- Door for the gas-regulator compartment of a solvent cabinet. Two doorways, one hinged left and one right, each 752.5 wide and 320 high.
- Hinge axis: 5 mm inside the doorway's side. Two butt hinges, 91 above and below mid-height; each leaf has M6 holes 15 from the axis and 15 above and below its own middle.
- A foam seal 6 thick lies on a strip whose front is 29 behind the cabinet's front plane. The door should press about 2 mm into it.
- The strip reaches 20 in from the doorway's side. The bought swing handle has a body 26 x 102 and a cam that reaches 45 from its axis.
- Gauges and knobs behind must be readable with the door shut. They lie up to 264 either side of the doorway's middle and 83 above and below it.
- Opens 120 degrees. Solvent vapour. 80 a year.

A flat sheet would flutter and give the foam no edge to press on. I fold 1.5 mm 304 into a pan 25 deep with welded corners. Its rim reaches 25 behind the front plane and the foam starts at 23, which gives the 2 mm squeeze.

The pan is 744.5 x 312, about 4 mm clear all round. A window of 546 x 196 shows the whole field of gauges, with 9 mm to spare at the sides and 15 above and below. Its 10 mm corner radii avoid sharp notches.

The handle's cut-out is 26.4 x 102.4, centred 50 from the free edge. The cam then overlaps the strip by 11.

Window, handle and hinge holes are all symmetrical about mid-height. Turned upside down, the same door hangs on the other side, so one cutting and folding job serves both doorways.

The model, in build123d:

```python
"""Upper door."""

from collections import namedtuple
from build123d import *

TOP = 2000
TUBE = 40
SKIN = 1.5
SPLIT = 1585
LINTEL = 1600
EAVES = TOP - TUBE
BAY_W = SPLIT - TUBE
GAP = 4
DOOR_T = 25
HINGE_HOLES = 15
HINGE_IN = 1
LATCH_W = 32
LATCH_SHORT = 110
Door = namedtuple("Door", "w h hinges window latch")
UPPER_DOOR = Door((BAY_W - TUBE) / 2 - 2 * GAP, EAVES - LINTEL - TUBE - 2 * GAP, [-91, 91], (546, 196, 0), (50, 0, LATCH_SHORT))
X, Y, Z = Vector(1, 0, 0), Vector(0, 1, 0), Vector(0, 0, 1)
CUT = Mode.SUBTRACT


def pins(d, places, z0, z1, mode=Mode.ADD):
    with BuildSketch(Plane.XY.offset(z0)) as sketch:
        with Locations(*places):
            Circle(d / 2)
    extrude(sketch.sketch, z1 - z0, dir=Z, mode=mode)


def holes(d, places, z0=-20, z1=20):
    pins(d, places, z0, z1, CUT)


def slab(w, h, z0, z1, r=0, at=((0, 0),), mode=Mode.ADD):
    with BuildSketch(Plane.XY.offset(z0)) as sketch:
        with Locations(*at):
            RectangleRounded(w, h, r) if r else Rectangle(w, h)
    extrude(sketch.sketch, z1 - z0, dir=Z, mode=mode)


def window(w, h, r=0, at=((0, 0),)):
    slab(w, h, -20, 20, r, at, CUT)


def fold(edge, out, length, depth, t, wings=0):
    """A flange folded toward -z at inside radius t. edge: the middle of its outer corner; out: the way it faces; wings widen it past the bend."""
    plane = Plane((*edge, 0), x_dir=out, z_dir=out.cross(Z))
    with BuildSketch(plane) as bend:
        with Locations((-2 * t, -2 * t)):
            Circle(2 * t)
            Circle(t, mode=CUT)
            Rectangle(2 * t, 2 * t, align=Align.MIN, mode=Mode.INTERSECT)
    extrude(bend.sketch, length / 2, both=True)
    with BuildSketch(plane) as leg:
        with Locations((0, -2 * t)):
            Rectangle(t, depth - 2 * t, align=Align.MAX)
    extrude(leg.sketch, length / 2 + wings, both=True)


PIECES = {}
SS304 = "stainless steel 304"


def title(make):
    return make.__name__.removeprefix("make_").replace("_", " ").capitalize()


def listed(entry):
    def enter(make):
        PIECES[title(make)] = entry if "bought" in entry else {"folder": make.__name__.removeprefix("make_"), **entry}
        return make
    return enter


def made(material=SS304, finish="stainless", **more):
    return listed({"material": material, "finish": finish, **more})


def hinge_holes(door, middle=0):
    return [middle + z + side * HINGE_HOLES for z in door.hinges for side in (-1, 1)]


def door_pan(door, hand):
    """A pan with welded corners, its face on z = 0. hand: -1 is hinged on the left, 1 on the right."""
    slab(door.w - 4 * SKIN, door.h - 4 * SKIN, -SKIN, 0)
    for side in (-1, 1):
        fold((side * door.w / 2, 0), X * side, door.h - 4 * SKIN, DOOR_T, SKIN, SKIN - 0.2)
        fold((0, side * door.h / 2), Y * side, door.w - 4 * SKIN, DOOR_T, SKIN, SKIN - 0.2)
    if door.window:
        window(*door.window[:2], 10, [(0, door.window[2])])
    holes(6.6, [(hand * (door.w / 2 - HINGE_IN - HINGE_HOLES), z) for z in hinge_holes(door)])
    inset, z, length = door.latch
    window(LATCH_W - 5.6, length - 7.6, 2, [(hand * (inset - door.w / 2), z)])


@made()
def make_upper_door():
    with BuildPart() as part:
        door_pan(UPPER_DOOR, -1)
    return part.part


result = make_upper_door()
```
